Job: carry a small steel gear on a fixed steel pin of 16 mm diameter, inside a robot's steering gearbox.

The pin stands between two flat aluminium faces, 53 mm apart. Measured from the lower face, the gear fills the height from 2 to 29 mm. Its bore is 22 mm with 0.5 mm lead-ins, and your part turns with it. It must also keep the gear at that height, whichever way up the unit is handled.

The two neighbouring gears push the same way, so the pin sees 6.7 kN at peak and half of that in steady steering. The gear turns at up to 67 rpm, back and forth, with long rests. Dust is mostly kept out. Yearly need: 240.

Slow turning under high load, with long rests, suits a plain bearing. Phosphor bronze runs well on a plain steel pin and is turned from bar in one chucking.

The body is 22.08 mm outside, so it presses into the gear's 22 mm bore. Pressing closes the bush a little, so its bore starts at 16.12 mm to keep a running fit on the pin.

For height, the bush nearly fills the space between the faces: 52.6 of 53 mm, which leaves 0.4 mm of float. Above the gear it thickens to a 26 mm collar, which stops the gear from climbing.

On average the peak load presses with 6700 / (16 × 52.6) = 8 MPa. The gear sits 11 mm below the bush's middle, though, so the lower end sees about 18 MPa. At 56 mm/s of sliding that is acceptable for greased bronze, but not for dry, and a plain bore has nowhere to hold grease. So the bore has a spiral groove 2 mm wide and 0.5 mm deep, at 20 mm pitch, that stops 4 mm short of each end and is packed with grease before fitting. It is cut in the same chucking. The groove takes a tenth of the area, which raises the 18 MPa to 20; greased bronze bears that too.

The part in build123d (millimetres):

```python
"""Idler bush. It stands between the two aluminium faces; the gear sits under its collar.
z = 0 is the bush's lower end, 0.2 above the lower face when the float is shared equally."""

from build123d import *

SLIP = 0.06
PRESS = 0.04
LEAD_IN = 0.5
BELLY_Z = 400
STEER_PLATE_T = 15
STEER_Z = BELLY_Z - STEER_PLATE_T
GEAR_H = 28
NOSE_Z = 323
NOSE_FLOOR = 9
IDLER_PIN, IDLER_BUSH = 16, 22
GROOVE_W, GROOVE_DEPTH, GROOVE_PITCH, GROOVE_END = 2, 0.5, 20, 4  # grease groove in the bore; the last is how far it stops short of each end


def outline(points, radii=0, plane=Plane.XY):
    """A polygon; radii rounds all of its corners, or {index: radius} some."""
    with BuildSketch() as sketch:
        Polygon(*points, align=None)
        for index, r in (radii if isinstance(radii, dict) else dict.fromkeys(range(len(points)), radii)).items():
            if r:
                fillet(sketch.vertices().sort_by_distance((*points[index], 0))[0], r)
    face = sketch.face()
    return plane * (face if face.normal_at().Z > 0 else -face)


def turned(*points, lead=LEAD_IN, radii=None):
    """Half the section of a round piece from (diameter, z) points; square outside corners get their lead-in."""
    corners = [Vector(d / 2, z) for d, z in points]
    sense = sum(a.cross(b).Z for a, b in zip(corners, corners[1:] + corners[:1]))
    result, rounds = [], {}
    for k, here in enumerate(corners):
        back, ahead = corners[k - 1] - here, corners[(k + 1) % len(corners)] - here
        if radii and k in radii:
            rounds[len(result)] = radii[k]
        elif lead and here.X > 0 and abs(back.dot(ahead)) < 1e-6 and ahead.cross(back).Z * sense > 0 and min(back.length, ahead.length) > 2.5 * lead:
            result += [here + back.normalized() * lead, here + ahead.normalized() * lead]
            continue
        result.append(here)
    return outline([(p.X, p.Y) for p in result], rounds, Plane.XZ)


top, collar = STEER_Z - NOSE_Z - NOSE_FLOOR - 0.4, GEAR_H + 0.8
bore, d = IDLER_PIN + 2 * SLIP, IDLER_BUSH + 2 * PRESS  # pressing it in closes half the play
side, start = GROOVE_W / 2, GROOVE_END + GROOVE_W / 2
spiral = Edge.make_helix(GROOVE_PITCH, top - 2 * start, bore / 2, (0, 0, start))
groove = outline([(-1, -side), (GROOVE_DEPTH, -side), (GROOVE_DEPTH, side), (-1, side)], 0, Plane(origin=spiral @ 0, x_dir=(1, 0, 0), z_dir=spiral % 0))
with BuildPart() as bush:
    revolve(turned((bore, 0), (d, 0), (d, collar), (26, collar), (26, top), (bore, top)), Axis.Z)
    sweep(groove, spiral, is_frenet=True, mode=Mode.SUBTRACT)  # packed with grease before fitting

result = bush.part
```
